The fast shaft of a robot joint carries the motor's magnets and drives a 120:1 strain wave gear at 3000 rpm. Distances run backward from the gear's input face, which has a 52 mm bore and six M4 threads, 9 mm deep, on a 61 mm circle. From there come a 70 × 90 × 10 bearing at 0 to 10 mm, whose retainer has screw heads up to 15 mm back, outside 101.5 mm diameter; a magnet ring of 98 mm bore at 16.5 to 55.5; a 50 × 65 × 7 bearing at 62.5 to 69.5; a brake disc of 50 mm bore with two flats 47.1 mm apart at 73.5 to 83.5; and an encoder ring of 46 mm bore at 99.5 to 104.5. A 38 mm tube turns slowly inside. The brake gives 20 N m. We need 1200 a year.

All seats must run true to one another, so they are turned on one piece of C45 hollow bar, 107.5 mm long. The 41 mm bore leaves 1.5 mm round the inner tube. The two bearing seats have 0.015 mm of interference; the magnet seat is 0.05 mm under size for adhesive.

A 3 mm nose centres the shaft in the gear. Six M4 × 45 screws go in from behind, with their heads in deep counterbores. For 20 N m each needs only 20 / (6 × 0.0305 × 0.15) = 0.7 kN. The magnets stop against a 101 mm collar, whose 1 mm chamfer passes the retainer's screw heads by 0.9 mm.

The gear multiplies the shaft's inertia by 120². Twelve blind holes, 12 mm across and 36 deep under the magnets, take out 0.38 kg. At a radius of 41 mm that saves 0.38 × 0.041² × 14 400 = 9 kg m² at the joint. Two milled flats, 47 mm apart, drive the brake disc and let it slide.

CAD program (build123d, mm):

```python
"""Large rotor shaft. Hollow; screwed to the wave generator. Two flats drive the brake disc.
The gear's input face lies at z = -60.5, and backward is -z."""

import math
from build123d import *

class Sizes:
    """A set of named sizes."""

    def __init__(self, **sizes):
        self.__dict__.update(sizes)


SHOULDER_R, ELBOW_R, WRIST_R = 109, 95, 65
JOINT_TABLE = dict(
    name=("Large", "Medium", "Small"),  # J1 and J2, J3, J4 to J6
    # Strain wave gear. J3 to J6: the catalogue's hollow units 40 and 25, with output faces, seal lands and motor pilots made to order.
    # J1 and J2: a cup component set 50 in a housing that is made here (GEAR), because the hollow unit 50 is as wide as the link
    size=(50, 40, 25), ratio=(120, 100, 100), gear_nm=(688, 345, 87),
    flange_d=(200, 170, 110), flange_t=(37, 14, 9), flange_pcd=(190, 158, 102), flange_n=(18, 12, 12), flange_m=(6, 6, 4), flange_screw=(50, 25, 16),
    body_d=(176, 140, 90), body_len=(68, 40, 27.5),
    out_z=(31, 30, 21), out_d=(135, 118, 76), out_pcd=(100, 92, 60), out_m=(10, 8, 5), out_screw=(50, 30, 20), dowel=(6, 6, 4), dowel_len=(20, 20, 14),
    # from the dowel to the first and to the second screw on either side. In a wrist housing a key reaches all twelve past the next joint: the first two behind its board, the others before it
    out_start=((15, 45), (15, 45), (50, 84)),
    wave_d=(120.6, 55, 35), wave_bore=(52, 46, 29), in_z=(-60.5, -48, -33.5), in_d=(76, 70, 45), in_pcd=(61, 61, 38.5), in_m=(4, 4, 3), in_screw=(45, 45, 35),
    neck=(15, 0, 0),  # of the rotor shaft, for the input bearing that a component set lacks
    gear_grams=((1600, 650, 950), (4600, 1450, 640), (1350, 420, 190)),  # fixed part, output, wave generator
    # the links' faces; the seam seals are made to order. rib: from and to, where the link takes the heat of motor and drive
    skin_r=(SHOULDER_R, ELBOW_R, WRIST_R), ledge=(16, 14, 10), web=(14, 12, 7), web_rim=(10, 9, 6), web_hole=(74, 66, 44), disc_t=(21, 6, 4), pilot=(6, 9.5, 7.5),
    land_d=(202, 170, 110), seal_d=(212, 180, 120), seal_w=(7, 6, 5), rib=((-74, -92), (-43, -56), None),
    # motor, stacked and wound to order for 96 V; amps: r.m.s. at its continuous torque
    stator_d=(150, 115, 70), stack=(35, 35, 25), winding=(7.5, 7, 5), gap_d=(116, 90, 55), rotor_bore=(98, 72, 45), slots=(36, 24, 18), poles=(42, 20, 16),
    motor_nm=(12.6, 6.4, 1.8), motor_amps=(38, 22, 9.5), motor_grams=((1230, 800, 850), (990, 270, 640), (270, 50, 150)),
    casing_d=(157, 122, 76), collar_d=(174, 138, 89), casing_t=(28, 18, 4), casing_pcd=(165, 130, 83), casing_n=(8, 6, 6), casing_m=(4, 4, 3), casing_screw=(35, 25, 10), lead_notch=(20, 20, 12),
    # at the joint, N m and degrees a second. Rated: the motor through the gear at 75%, or the gear's limit of mean torque if that is lower; peak: the gear's repeated peak.
    # J2 nears its rating only with the full load at full reach; the mean of a palletizing cycle is about 800 N m at 1000 rpm, at which its gear lasts over 12000 hours (L10).
    # It can't keep that up without pauses: it loses about 350 W (80 W while it only holds) and the sealed skin sheds 5 W/K, so turning a third of the time warms it 35 K. The thermistors slow a cycle that runs hotter
    rated=(1050, 480, 135), peak=(1400, 730, 204), speed=(150, 200, 300),
    # each brake holds about twice its joint's full load or more, and slips under the gear's limit of momentary torque
    brake_d=(130, 110, 68), brake_len=(28, 26, 17), brake_pcd=(120, 100, 61), brake_m=(4, 4, 3), brake_screw=(25, 25, 16), sink_screw=(45, 45, 30), brake_nm=(20, 12, 2), brake_amps=(0.5, 0.3, 0.2),
    brake_grams=((1800, 190), (1150, 130), (270, 30)),
    # the encoder housing is the drive's heat sink. In the arm its skirt passes the brake and slides over the casing, on thermal paste
    skirt_d=(157, 122, 68), skirt=(36, 34, 2), sink_d=(164, 136, 88),
    # bearings, tube and encoders, which the large and the medium joint share
    rear=("Arm", "Arm", "Wrist"),
    journal=(50, 50, 30), bearing_d=(65, 65, 42), shaft_bore=(41, 41, 24), flats=(47, 47, 28), ring_seat=(46, 46, 27), boss_d=(72, 72, 48),
    tube_d=(38, 38, 22), tube_bore=(30, 30, 16), tube_nose=(33, 35, 20), tube_seat=(35, 35, 20), bush_bore=(27, 27, 14), steady_d=(44, 44, 27), steady_w=(5, 5, 4),
    track_d=(76, 76, 48), inner_track_d=(55, 55, 34), reader_pcd=(64, 64, 39),
    board_d=(150, 136, 88), board_pcd=(140, 126, 80), board_hole=(34, 34, 20), pad=((18, 80), (18, 80), (12, 40)), pad_x=(-42, -42, -25.5), lead_bay=(34, 34, 22),
    # sockets on the drive board; of the bus, the one that comes in and the one that goes on
    power_plugs=(((6, 42), (6, -42)), ((6, 40), (10, -44)), ((-2, 37), (-2, -37))), mega_fits=(2, 1, 0), bus_plugs=(((37, 47), (37, 36)), ((33, 47), (33, 36)), ((19, 19), (29.5, 17.5))),
    motor_plug_x=(-25.5, -25.5, -16.3), thermistor_plug=((-62, -17), (-56, -15.5), (-14, -35.5)), signal_plug=((53, 6), (43, 6), (25, 5.5)),
)
CROSSED_ROLLER_BEARING_D = 120  # bore
CROSSED_ROLLER_BEARING_OD = 180  # outer diameter
CROSSED_ROLLER_BEARING_B = 25  # width
GEAR = Sizes(spline_d=170, spline_w=22, spline_pcd=150, spline_n=16, spline_m=8, spline_screw=40, spline_thread=19, pitch_d=127, cup_len=34.5, cup_wall=1.5,
             boss_d=80, boss_t=10.5, boss_bore=40, boss_pcd=60, boss_n=8, boss_m=14, boss_screw=25, boss_thread=18, boss_z=-1, boss_pilot=4,
             bearing=(CROSSED_ROLLER_BEARING_D, CROSSED_ROLLER_BEARING_OD, CROSSED_ROLLER_BEARING_B), shoulders=(133, 164), room_d=135, input_bearing=(70, 90, 10), output_seal=(135, 160, 12), tube_seal=(40, 52, 7),
             sleeve=(35, 40, 17), sleeve_grip=0.03, land_w=4.5, input_shoulder=(85, 1.5), retainer_d=115, retainer_t=1.5, retainer_pcd=107, retainer_m=3, retainer_screw=8,
             bench_m=4, bench_screw=16, bench_thread=12, clamp_pilot=2, lightening=(82, 12, 36))  # lightening holes of the rotor shaft: circle, diameter, depth
GEAR.spline_z = GEAR.boss_z - GEAR.cup_len  # where the circular spline seats
GEAR.plate_z = GEAR.spline_z - GEAR.spline_w
GEAR.head_z = GEAR.plate_z - 2
SHIM_T, NIP = 0.5, 0.03
IN_SCREWS = 6
PLAY, LINK_PLAY, BOND, PRESS = 0.03, 0.1, 0.05, 0.015  # on the diameter: a turned pilot's clearance, a link's, a bonded seat's; a ground bearing seat's interference
BEARING_W = 7
ROTOR_COLLAR = 1.5
COLLAR_RELIEF = 1  # chamfer by which the large rotor shaft's collar passes the retainer's screw heads
ENCODER_ROOM = 13.5
ENCODER_FLOOR = 6.5
SHAFT_END = -6
SPACER = 4
WRAP_GAP = 0.8


def joint_size(column):
    """One column of the table, with the levels along the axis that follow from it."""
    j = Sizes(**{name: row[column] for name, row in JOINT_TABLE.items()})
    j.seat_d, j.pilot_d, j.rib_d = j.body_d + LINK_PLAY, j.out_d + LINK_PLAY, j.collar_d + 2 * WRAP_GAP  # the links' bores
    j.face_z = j.out_z + j.disc_t  # where the next link seats
    j.step_z = j.face_z - j.pilot  # floor of the next link's skirt
    j.dowel_floor = j.face_z + j.dowel + 1.5  # the link's blind hole shuts the dowel in
    j.rotor_z = j.in_z - j.neck - ROTOR_COLLAR  # front end of the rotor
    j.stack_z = j.rotor_z - 2 - j.stack  # rear end of the laminations
    j.hub_z = j.stack_z - 2  # rear end of the rotor
    j.in_head_z = j.in_z + 2 * j.in_m - j.in_screw if j.neck else j.hub_z
    j.wall_z = j.stack_z - j.winding - 2  # inside of the casing's rear wall
    j.brake_z = j.wall_z - BEARING_W - 0.5
    j.encoder_z = j.brake_z - j.brake_len
    j.floor_z = j.encoder_z - ENCODER_ROOM
    j.rear_z = j.floor_z - ENCODER_FLOOR
    j.board_z = j.rear_z - SPACER
    j.tube_ends = j.face_z + 5, j.rear_z - 1
    j.brake_head_z, j.sink_head_z = (j.brake_z + 1.5 * j.brake_m - length for length in (j.brake_screw, j.sink_screw))
    j.spot_d = j.out_pcd + 2 * j.out_m + 2  # back face under the output screws
    return j


HEAD_D = {3: 5.5, 4: 7, 5: 8.5, 6: 10, 8: 13, 10: 16, 14: 21}  # ISO 4762
CLEAR = {3: 3.4, 4: 4.5, 5: 5.5, 6: 6.6, 8: 9, 10: 11, 14: 15.5}
LARGE, MEDIUM, SMALL = (joint_size(column) for column in range(3))
GEAR.bearing_z = LARGE.out_z - GEAR.bearing[2]
GEAR.rim_z = LARGE.out_z - GEAR.clamp_pilot  # the outer ring stands proud of its housing, and centres the clamp ring
GEAR.flange_head_z = LARGE.out_z + 7
GEAR.shoulder_z = GEAR.bearing_z - SHIM_T + NIP  # of housing and hub
GEAR.retainer_z = LARGE.in_z - GEAR.input_bearing[2] - SHIM_T + NIP
GEAR.sleeve_z = LARGE.in_z + 3.5


def chamfered(profile):
    """(radius, z) corners of a turned profile that is given as (diameter, z) or (diameter, z, chamfer)."""
    corners, points = [Vector(p[0] / 2, p[1]) for p in profile], []
    for k, (corner, given) in enumerate(zip(corners, profile)):
        if len(given) == 3:
            points += [corner + (other - corner).normalized() * given[2] for other in (corners[k - 1], corners[(k + 1) % len(corners)])]
        else:
            points.append(corner)
    return [(p.X, p.Y) for p in points]


def turned(profile, at=Plane.XY):
    """The body of revolution of a profile about the Z axis of a plane."""
    with BuildPart(mode=Mode.PRIVATE) as body:
        revolve(Face(Wire.make_polygon([(r, 0, z) for r, z in chamfered(profile)])), Axis.Z)
    return at * body.part


def circle_of(pcd, count, start=0):
    """x, y of the holes of a bolt circle."""
    angles = [math.radians(start + 360 * k / count) for k in range(count)]
    return [(pcd / 2 * math.cos(a), pcd / 2 * math.sin(a)) for a in angles]


def rods(points, d, z0, z1, at=Plane.XY):
    """A cylinder from z0 to z1 at each point: holes, where they are subtracted."""
    return [at * Solid.make_cylinder(d / 2, abs(z1 - z0), Plane((x, y, min(z0, z1)))) for x, y in points]


def input_holes(j):
    return circle_of(j.in_pcd, IN_SCREWS)


def shaft_profile(j, grinding_stock=0):
    shoulder, end, seat, collar = j.wall_z + 0.5, j.encoder_z + SHAFT_END, j.journal + PRESS + grinding_stock, j.rotor_z + ROTOR_COLLAR
    front_seat, front_shoulder = GEAR.input_bearing[0] + PRESS + grinding_stock, j.in_z - GEAR.input_bearing[2]
    rim = (j.rotor_bore + 3, collar)
    neck = [(front_seat, j.in_z, 0.5), (front_seat, front_shoulder), (j.in_d, front_shoulder), (j.in_d, collar), (*rim, COLLAR_RELIEF)] if j.neck else [rim]
    return [(j.shaft_bore, j.in_z + 3, 0.3), (j.wave_bore - PLAY, j.in_z + 3, 0.5), (j.wave_bore - PLAY, j.in_z), *neck, (j.rotor_bore + 3, j.rotor_z),
            (j.rotor_bore - BOND, j.rotor_z), (j.rotor_bore - BOND, j.hub_z, 0.3), (j.journal + 2.5, j.hub_z), (j.journal + 2.5, shoulder),
            (seat, shoulder), (seat, j.brake_z), (j.journal - 0.1, j.brake_z - 1), (j.journal - 0.1, j.encoder_z, 0.4),
            (j.ring_seat - PLAY, j.encoder_z), (j.ring_seat - PLAY, end, 0.3), (j.shaft_bore, end)]


def lightening_holes():
    return circle_of(GEAR.lightening[0], 2 * IN_SCREWS, 90 / IN_SCREWS)


def disc_z(j):
    """Front of the brake disc's hub, where the shaft's flats end."""
    return j.brake_z - 3


def counterbore(m):
    return HEAD_D[m] + 1 if m > 3 else 6


j = LARGE

with BuildPart() as shaft:
    add(turned(shaft_profile(j)))
    add(rods(input_holes(j), CLEAR[j.in_m], j.in_z, j.hub_z), mode=Mode.SUBTRACT)
    if j is LARGE:
        add(rods(input_holes(j), counterbore(j.in_m), j.in_head_z, j.hub_z) + rods(lightening_holes(), GEAR.lightening[1], j.hub_z, j.hub_z + GEAR.lightening[2]), mode=Mode.SUBTRACT)
    with BuildSketch(Plane.XY.offset(disc_z(j))):
        with PolarLocations(j.flats / 2 + 5, 2, start_angle=90):
            Rectangle(10, j.journal)
    extrude(amount=-j.brake_len - 5, mode=Mode.SUBTRACT)

result = shaft.part
```
